Closes a servo's gearbox and hangs the servo in its bay. Origin: middle of the seam, z up.
- Bay: thin plate under z 0, opening 41×20.6 mm, M3 screws on 49.5×10.
- Case below: lip 38.4×18.3, 1.0 high; four 1.7 screws on 35.4×15.4 reach z 6.8.
- Output, x -10.1: gear 17.7 across up to z 7; ball bearing 6×10×2.5 from z 9.4, 215 N sideways; 5.9 spline emerges at z 12.9.
- Stop lug on that gear: radius 5.1 to 7.6, 2.4 wide, upright edges rounded 0.2, z 7 to 9.2. It must stop 100 degrees either side of -x, under 1.99 N m.
- Pin bushes from z 9.1: 3.7×1.8 at x 1.4 (220 N), 3.2×1.5 at x 10.2.
- Wheels at x 1.4: 14.15 across up to z 8.95, and below it 15.3 across up to z 1.5.
- Gear at x 10.2: wheel 14.9 across up to z 3.1, drum 10.1 up to z 7, pinion 5 up to z 9.
- Seats true within 0.125.
- Label 10.4×16.1 on top.
- -10 to 55 °C; 200,000 a year.

Bearing pocket, both bush seats and the stops have to agree in place, so one core forms them all in glass-filled nylon, PA6-GF30.

The output gear sets the width. Its room has a 9.1 radius, which leaves about 0.2 round the gear and a 0.9 wall. A spine 6.6 wide under the roof gives the two bushes their depth.

The bearing is pressed by 0.02 and stays in the cover when it is lifted. Two blocks hang from the roof as stops and meet the lug's side squarely: 313 N on 2.1 x 1.95 is 76 MPa, to be tested at stall.

The ears are 2.7 thick, each with a gusset between its screws. Their 4.2 holes sit 9.5 across and still take M3 screws at 10. The lip fits with 0.05 a side across but 0.1 lengthwise, where the pins and bearing locate the cover. Pilots of 1.3 let the case screws form their own threads.

CAD program (build123d, mm):

```python
"""Top cover."""

import math
from typing import NamedTuple
from build123d import *

class Bush(NamedTuple):
    d: float
    length: float


class Bearing(NamedTuple):
    d: float
    width: float
    inner_d: float  # outside of the inner ring
    outer_bore: float  # inside of the outer ring


UP = (Align.CENTER, Align.CENTER, Align.MIN)
length, width, corner_r = 40.5, 20.2, 0.5
wall_draft = 0.6
inside_r = 0.4
lip_l = 38.4
lip_w = 18.3
lip_h = 1.0
lip_play = 0.05
lip_end_play = 0.1
lead_in = 0.3
screw_dx, screw_dy = 35.4, 15.4
screw_pilot_d = 1.3
screw_pilot_h = 7.6
column_r = 1.9
last_centres, centres = 11.5, 8.8
output_x = -10.1
centre_x = output_x + last_centres
motor_x = centre_x + centres
stop_angle = 100
press = 0.02  # interference of the bearing in its pocket
pin_bush, bush_press = Bush(3.2, 1.5), 0.03  # knurled outside, the same either way up
centre_bush = Bush(3.7, 1.8)
output_z = 3.0
top_bush_z = 9.1
hub_top = 6.3
lug_w = 2.4
upper_bearing = Bearing(10.0, 2.5, 7.2, 8.8)  # MR106, static rating 218 N
output_play = 0.1  # end play of the output between its bearings
upper_bearing_z = output_z + hub_top + output_play
cover_l, cover_w = 40.3, 20.0
ear_span, ear_t, ear_r = 56.4, 2.7, 2.0
mount_dx, mount_dy, mount_d, mount_slot = 49.5, 9.5, 4.2, 2.6  # for the standard servo bay, 41 x 20.6, and its M3 screws at 10 across
gusset_t, gusset_h, gusset_l, gusset_r = 0.8, 1.8, 7.9, 0.35
edge_r = 0.15
ejector_d, ejector_h = 2.3, 0.1
shoulder_h, shoulder_step = 9.2, 0.25
platform_r, platform_w, platform_end, platform_h, platform_blend = 10.1, 17.7, 14.9, 11.2, 2.0
frame_x, frame_h, tongue_r, tongue_blend = 1.6, 11.65, 2.2, 0.5
arc_r, arc_h = 6.7, 10.5
ring_d, ring_h, disc_d, disc_h, shaft_hole_d = 13.1, 12.6, 11.3, 12.9, 6.2
label_x = 8.15
label_l = 10.4
label_w = 16.1
label_r = 0.8
label_sink = 0.25
cover_wall, gear_room_r, spine_w, spine_z = 1.3, 9.1, 6.6, 9.2
roof_t = 1.2
stop_r, stop_w, stop_l, stop_z = 5.1, 4.5, 3.3, 7.25


def level(z):
    return Plane.XY.offset(z)


def turned(points):
    """Half the section of a round piece, from (diameter, z) corners."""
    with BuildSketch(Plane.XZ) as section:
        Polygon(*[(d / 2, z) for d, z in points], align=None)
    return section.sketch


def corner_blocks(r):
    """Plan of the four blocks that tie the screw holes to the corners of the case."""
    reach = 8
    with BuildSketch() as blocks:
        with GridLocations(screw_dx - 2 * r + reach, screw_dy - 2 * r + reach, 2, 2):
            RectangleRounded(reach, reach, r)
    return blocks.sketch


def drafted(plan, height, angle=wall_draft, blend=0):
    """A plan extruded up or down, its sides leaning in by the angle and its far edges blended."""
    prisms = []
    for face in plan.faces():
        with BuildPart() as prism:
            extrude(face, amount=height, dir=(0, 0, 1))
            draft(prism.faces().filter_by(Plane.XY, reverse=True), Plane(face.center(), z_dir=(0, 0, height)), angle)
            if blend:
                fillet(prism.faces().sort_by(Axis((0, 0, 0), (0, 0, height)))[-1].edges(), blend)
        prisms.append(prism.solid())
    return Part(prisms)


def bush_pocket(bush):
    bore, depth = bush.d - bush_press, bush.length - 0.1
    with BuildPart() as pocket:
        revolve(turned([(0, 0), (bore, 0), (bore, depth - 0.2), (bush.d + 0.2, depth), (0, depth)]), Axis.Z)
    return pocket.part


def gusset():
    """A rib with a rounded crest that runs out on the ear, from its root at x = 0."""
    with BuildPart() as rib:
        with BuildSketch(Plane.XZ):
            Polygon((0, ear_t / 2), (gusset_l, ear_t / 2), (gusset_l, ear_t - 0.05), (0, ear_t + gusset_h), align=None)
        extrude(amount=gusset_t / 2, both=True)
        fillet(rib.faces().sort_by(Axis.Z)[-1].edges().filter_by(Plane.XZ), gusset_r)
    return rib.part


ledge = shoulder_h - shoulder_step
ceiling, roof_z = shoulder_h - roof_t, platform_h - roof_t
bearing_top = upper_bearing_z + upper_bearing.width
with BuildPart() as cover:
    # Shoulder and platform, trimmed together by the drafted side walls
    Box(length + 2, width + 2, ledge, align=UP)
    with BuildSketch(level(ledge)):
        RectangleRounded(cover_l - 2 * shoulder_step - 0.2, cover_w - 2 * shoulder_step - 0.2, corner_r / 2)
    extrude(amount=shoulder_step)
    with BuildSketch(level(ledge), mode=Mode.PRIVATE) as plan:
        with Locations((output_x, 0)):
            Circle(platform_r)
            Rectangle(platform_end - output_x, platform_w, align=(Align.MIN, Align.CENTER))
        fillet([v for v in plan.vertices() if output_x < v.X < centre_x], platform_blend)
    add(drafted(plan.sketch, frame_h - ledge, 2 * wall_draft))
    with BuildSketch(mode=Mode.PRIVATE) as plan:
        RectangleRounded(cover_l, cover_w, corner_r)
    add(drafted(plan.sketch, disc_h), mode=Mode.INTERSECT)

    # Label frame with its tongue, the arc behind it, and the stepped ring round the shaft
    with BuildSketch(level(platform_h)) as plan:
        with Locations((frame_x, 0)):
            Rectangle(length, length, align=(Align.MAX, Align.CENTER))
            Circle(tongue_r, mode=Mode.SUBTRACT)
        fillet([v for v in plan.vertices() if math.isclose(abs(v.Y), tongue_r)], tongue_blend)
    extrude(amount=1, mode=Mode.SUBTRACT)
    fillet(cover.faces().sort_by(Axis.Z)[-1].edges(), edge_r)
    with BuildSketch(level(frame_h)):
        with Locations((label_x, 0)):
            RectangleRounded(label_l + 0.2, label_w + 0.2, label_r / 2)
    extrude(amount=-label_sink, mode=Mode.SUBTRACT)
    with BuildSketch(level(shoulder_h), mode=Mode.PRIVATE) as plan:
        with Locations((motor_x, 0)):
            Circle(arc_r)
    add(drafted(plan.sketch, arc_h - shoulder_h, 2 * wall_draft, edge_r))
    for d, top in ((ring_d, ring_h), (disc_d, disc_h)):
        with BuildSketch(level(platform_h), mode=Mode.PRIVATE) as plan:
            with Locations((output_x, 0)):
                Circle(d / 2)
        add(drafted(plan.sketch, top - platform_h, 2 * wall_draft, edge_r))

    # Ears with slotted holes and gussets
    with BuildSketch(mode=Mode.PRIVATE) as plan:
        RectangleRounded(ear_span, cover_w, ear_r)
    add(drafted(plan.sketch, ear_t, blend=edge_r))
    with BuildSketch():
        with GridLocations(mount_dx, mount_dy, 2, 2):
            Circle(mount_d / 2)
        with GridLocations(ear_span, mount_dy, 2, 2):
            Rectangle(ear_span - mount_dx, mount_slot)
    extrude(amount=ear_t, mode=Mode.SUBTRACT)
    with PolarLocations(cover_l / 2 - 0.2, 2):
        add(gusset())
    with GridLocations(mount_dx, 0, 2, 1):
        Cylinder(ejector_d / 2, ejector_h, align=UP, mode=Mode.SUBTRACT)

    # Rebate for the lip with its lead-in, and the rooms of the gears
    with BuildSketch():
        RectangleRounded(lip_l + 2 * lip_end_play, lip_w + 2 * lip_play, corner_r)
    extrude(amount=lip_h + lip_end_play, mode=Mode.SUBTRACT)
    chamfer(cover.faces().sort_by(Axis.Z)[0].inner_wires().sort_by(SortBy.LENGTH)[-1].edges(), lead_in)
    with BuildSketch(mode=Mode.PRIVATE) as plan:
        with Locations((output_x, 0)):
            Rectangle(cover_l / 2 - cover_wall - output_x, cover_w - 2 * cover_wall, align=(Align.MIN, Align.CENTER))
        add(corner_blocks(column_r), mode=Mode.SUBTRACT)
        with Locations((output_x, 0)):
            Circle(gear_room_r)
    add(drafted(plan.sketch, ceiling, blend=inside_r), mode=Mode.SUBTRACT)
    with BuildSketch(level(ceiling), mode=Mode.PRIVATE) as plan:
        with Locations((output_x, 0)):
            Circle(gear_room_r - inside_r - 0.1)
            Rectangle(platform_end - cover_wall - output_x, platform_w - 2 * cover_wall, align=(Align.MIN, Align.CENTER))
    add(drafted(plan.sketch, roof_z - ceiling, blend=inside_r), mode=Mode.SUBTRACT)

    # Spine that carries both pins, and the two stops, which the lug meets with its whole side
    with BuildSketch(level(spine_z)):
        with Locations((output_x, 0)):
            Rectangle(platform_end - 1 - output_x, spine_w, align=(Align.MIN, Align.CENTER))
    extrude(amount=roof_z - spine_z)
    with BuildSketch(level(stop_z)):
        with Locations(Location((output_x, 0), 180 - stop_angle)):
            with Locations((stop_r, -lug_w / 2)):
                Rectangle(stop_w, stop_l, align=(Align.MIN, Align.MAX))
        mirror(about=Plane.XZ)
    extrude(amount=roof_z - stop_z)

    # Pocket of the upper bearing, seats of the bushes, and pilots for the case screws
    seat, relief_d = upper_bearing.d - press, upper_bearing.outer_bore
    bore = turned([(0, stop_z), (seat + lead_in, stop_z), (seat + lead_in, roof_z), (seat, roof_z + lead_in), (seat, bearing_top),
                   (relief_d, bearing_top), (relief_d, bearing_top + 0.1), (shaft_hole_d, bearing_top + 0.1), (shaft_hole_d, disc_h), (0, disc_h)])
    revolve(bore.moved(Location((output_x, 0, 0))), Axis((output_x, 0, 0), (0, 0, 1)), mode=Mode.SUBTRACT)
    for x, bush in ((centre_x, centre_bush), (motor_x, pin_bush)):
        with Locations(Location((x, 0, top_bush_z + bush.length), (180, 0, 0))):
            add(bush_pocket(bush), mode=Mode.SUBTRACT)
    with GridLocations(screw_dx, screw_dy, 2, 2):
        Cone(screw_pilot_d / 2 + 0.04, screw_pilot_d / 2 - 0.04, screw_pilot_h, align=UP, mode=Mode.SUBTRACT)

result = cover.part
```
